This cover closes the left side of a crawler's nose, beside the well in which a robot arm turns. Heights are from the floor, distances from the centre plane and back from the nose plate's front face. The arm needs 200 mm clear. The nose plate's edge runs level at 567.5 mm high from 206 mm out to 345 mm, then falls to 508 mm at 516 mm. The hull's side wall has its outer face at 520 mm and its top 498 mm high, carries a sponge strip squeezed to 2 mm, and has M6 nuts 489 mm high at 69, 254 and 439 mm back. The next cover starts 501 mm back. Warm air must get out, rain runs over it, and the welded hull varies by a couple of millimetres. Fifty a year.

Following the nose plate's edge gives a section of straight runs, so the cover is one piece of 2 mm DC01, laser-cut and folded. No weld is needed.

From the arm's side, a lip 200 mm out turns down to 545 mm and stiffens the free edge. A flat top runs to 345 mm, a slope of about 19° sheds the rain, and a skirt hangs over the side wall to 480 mm. The underside clears the nose plate by 0.4 mm or more. The cover is 498 mm long, which leaves a 3 mm gap to the next one.

Screw holes in the skirt are round, 11.6 mm, under large M6 washers 18 mm across. With the sponge strip they absorb the weldment's scatter along the hull, across it and in height. Slots 6.6 mm high would leave an M6 screw 0.3 mm of play up and down, and the nose plate has 0.4 mm of clearance, so a plate that stands 2 mm too high above the nuts would foul the cover by 1.3 mm. The round holes give 2.8 mm of play every way. Such a plate lifts the cover by 1.6 mm, and with 2 mm of scatter along the hull as well the screws stand 2.6 mm off centre, where the washers still cover the holes. The washers are 1.6 mm thick, so the screws are M6 x 14, which fill the nuts.

Twenty slots, 74 x 6 mm, let the air out through the slope, about 87 cm² in all. The front lower corner is rounded to 45 mm. The same cut takes away the front 45 mm of the skirt, which leaves an opening of about 6 cm² above the side wall, small beside the vents.

The model, in build123d:

```python
"""Left cheek, built as the right-hand one and mirrored. x points right from the centre plane, y ahead, z up from the floor; the nose plate's front face lies at y = 189."""

import math
from build123d import *

CLEAR = {3: 3.4, 4: 4.5, 5: 5.5, 6: 6.6, 8: 9, 10: 11, 12: 13.5, 16: 18}
HULL_T = 4
NOSE_Y = 185
SKIN_T = 2
TRAY_X = 730
SKIRT_X = 522
SKIRT_Z = 480
SKIRT_SCREW_Z = 489
EAVES_Z = 508
SKIRT_PLAY = 5
CHEEK_TOP = 570
CHEEK_X = 345
WELL_X = 200
WELL_LIP_Z = 545
HOOD_Y = (-825, -312)
CHEEK_Y = (HOOD_Y[1] + 3, NOSE_Y + HULL_T)
CHEEK_CORNER = (184, 45)
CHEEK_SCREWS = (-250, -65, 120)
VENTS, VENT_PITCH, VENT, VENT_AT = 20, 15.5, (74, 6), (122, -65)  # down the slope, along the carrier
CUT = Mode.SUBTRACT
AXES = {"X": Vector(1, 0, 0), "Y": Vector(0, 1, 0), "Z": Vector(0, 0, 1)}
PLANES = {"X": Plane.YZ, "Y": Plane.XZ, "Z": Plane.XY}
ORIGIN = [(0, 0)]


def outline(points):
    """A polygon; a third number rounds that corner."""
    area = sum(p[0] * q[1] - p[1] * q[0] for p, q in zip(points, points[1:] + points[:1]))
    with BuildSketch(mode=Mode.PRIVATE) as sketch:
        Polygon(*[p[:2] for p in points[::1 if area > 0 else -1]], align=None)
        for radius in sorted({p[2] for p in points if len(p) > 2 and p[2]}):
            fillet([v for v in sketch.vertices() if any(p[2:] == (radius,) and math.dist(p[:2], (v.X, v.Y)) < 1e-4 for p in points)], radius)
    return sketch.sketch


def oblong(wide, high, radius=0, at=ORIGIN):
    with BuildSketch(mode=Mode.PRIVATE) as sketch:
        with Locations(*at):
            RectangleRounded(wide, high, radius) if radius else Rectangle(wide, high)
    return sketch.sketch


def discs(across, at=ORIGIN):
    with BuildSketch(mode=Mode.PRIVATE) as sketch:
        with Locations(*at):
            Circle(across / 2)
    return sketch.sketch


def slots(long, wide, at=ORIGIN, turn=0):
    with BuildSketch(mode=Mode.PRIVATE) as sketch:
        with Locations(*at):
            SlotOverall(long, wide, rotation=turn)
    return sketch.sketch


def folded(line, thick, radius=None):
    """The section of bent sheet about its middle line; the inner radius is one thickness unless given."""
    radius, points = radius or thick, [Vector(*p) for p in line]
    ways = [(b - a).normalized() for a, b in zip(points, points[1:])]
    sides = {1: [], -1: []}
    for point, before, after in zip(points, ways[:1] + ways, ways + ways[-1:]):
        mitre, turn = AXES["Z"].cross(before + after) / (1 + before.dot(after)), before.cross(after).Z
        for side, run in sides.items():
            corner = point + mitre * (side * thick / 2)
            run.append((corner.X, corner.Y, 0 if abs(turn) < 1e-9 else radius if turn * side > 0 else radius + thick))
    return outline(sides[1] + sides[-1][::-1])


def prism(sketch, a, b, axis="Z", mode=Mode.ADD, taper=0):
    return extrude(Pos(AXES[axis] * a) * (PLANES[axis] * sketch), abs(b - a), dir=AXES[axis] * math.copysign(1, b - a), taper=taper, mode=mode)


def slope(top, inner):
    """The frame on a cover's right-hand slope: x runs down it, y ahead, z out of the sheet."""
    ridge, eaves = Vector(inner, 0, top - SKIN_T / 2), Vector(SKIRT_X + SKIN_T / 2, 0, EAVES_Z)
    return Pos(ridge) * Rot(0, math.degrees(math.atan2(ridge.Z - eaves.Z, eaves.X - ridge.X)), 0) * Pos(0, 0, SKIN_T / 2)


def pierce(sketch, frame):
    extrude(frame * sketch, 2 * SKIN_T, both=True, mode=CUT)


CHEEK_SLOPE = slope(CHEEK_TOP, CHEEK_X)


def skirt(top, inner):
    """The middle line of a cover, from its ridge down over the side wall."""
    return [(inner, top - SKIN_T / 2), (SKIRT_X + SKIN_T / 2, EAVES_Z), (SKIRT_X + SKIN_T / 2, SKIRT_Z)]


def skirt_holes(along):
    """Round, for the hull's scatter along and in height; large washers cover them."""
    prism(discs(CLEAR[6] + SKIRT_PLAY, [(y, SKIRT_SCREW_Z) for y in along]), -TRAY_X, TRAY_X, "X", CUT)


def make_right_cheek():
    lip, (edge, radius) = WELL_X + SKIN_T / 2, CHEEK_CORNER
    with BuildPart() as cheek:
        prism(folded([(lip, WELL_LIP_Z), (lip, CHEEK_TOP - SKIN_T / 2), *skirt(CHEEK_TOP, CHEEK_X)], SKIN_T, 3), *CHEEK_Y, "Y")
        pierce(slots(*VENT, [(VENT_AT[0], VENT_AT[1] + (k - (VENTS - 1) / 2) * VENT_PITCH) for k in range(VENTS)]), CHEEK_SLOPE)
        corner = Pos(edge - radius, CHEEK_Y[1] - radius) * (oblong(2 * radius, 2 * radius, at=[(radius, radius)]) - discs(2 * radius))
        extrude(CHEEK_SLOPE * corner, radius, both=True, mode=CUT)
        skirt_holes(CHEEK_SCREWS)
    return cheek.part


right = make_right_cheek()
with BuildPart() as cheek:
    mirror(right, Plane.YZ)

result = cheek.part
```
